An oil container needs a bottom that drains it into a valve and also seats it in its holder. Datum: the face that rests on the holder.

Above the datum:
- A tube of 54 mm outside and 50 mm inside diameter is joined on, tight and flush outside.
- A fixed sleeve with a 54.3 mm bore surrounds both.

Below the datum:
- The holder is 10 mm thick, with a slot 22.2 mm wide and 55 mm long that must locate the container across its width; the sleeve does so along it. A hand screw presses from the side, 5 mm below the datum.
- A ball valve screws in from below with a male G1/4 thread, 9 mm long. It seals on the flat end face, which must stand clear of the holder. Its bore is 8 mm.

The oil is thick and up to 80 °C warm, without pressure. The part is washed in alcohol. Yearly need: 300.

Funnel, seat and thread share one axis, so this is a turned part, from 316 bar, which stands up to oil and alcohol and welds well.

Upward, the 54 mm body is 16 mm high and meets the tube's end. A rim of 49.9 mm rises 2 mm into the tube, which centres it and backs the weld. The inside falls from 47.9 to 16 mm diameter over 14 mm, about 41° from level, so that thick oil runs down. A flat ring remains round the 8.5 mm outlet.

Downward, a 22 mm spigot fits the 22.2 mm slot and gives the hand screw something to press on. At 13 mm long it stands 3 mm out of the holder, so the valve's seal meets its end face freely. The G1/4 thread is 10 mm deep for 9 mm of valve, with a 2.5 mm core beyond it. Round the thread the wall is 4.4 mm.

The part in FreeCAD (millimetres):

```python
"""Barrel cone. z = 0 is the spigot's lower end face; the face that rests on the holder, the datum, lies at z = 13."""

import FreeCAD as App
import Part
from FreeCAD import Vector

G14 = 13.157
G14_PITCH = 1.337
BARREL_D = 54
BARREL_WALL = 2
SPIGOT_D, SPIGOT_L, CONE_H, OUTLET_D = 22, 13, 16, 8
VALVE_THREAD = 9


def turned(*outline):
    """The solid of an outline (diameter, z) about z."""
    points = [Vector(d / 2, 0, z) for d, z in outline]
    face = Part.Face(Part.makePolygon(points + points[:1]))
    return face.revolve(Vector(0, 0, 0), Vector(0, 0, 1), 360)


top, inside, core = SPIGOT_L + CONE_H, BARREL_D - 2 * BARREL_WALL - 0.1, round(G14 - G14_PITCH, 1)
cone = turned((G14, 0), (SPIGOT_D - 1, 0), (SPIGOT_D, 0.5), (SPIGOT_D, SPIGOT_L), (BARREL_D, SPIGOT_L), (BARREL_D, top), (inside, top), (inside, top + 2),
              (inside - 2, top + 2), (2 * OUTLET_D, SPIGOT_L + 4), (OUTLET_D + 0.5, SPIGOT_L + 4), (OUTLET_D + 0.5, VALVE_THREAD + 3.5), (core, VALVE_THREAD + 3.5),
              (core, VALVE_THREAD + 1), (G14, VALVE_THREAD + 1))

result = cone
Part.show(result)
```
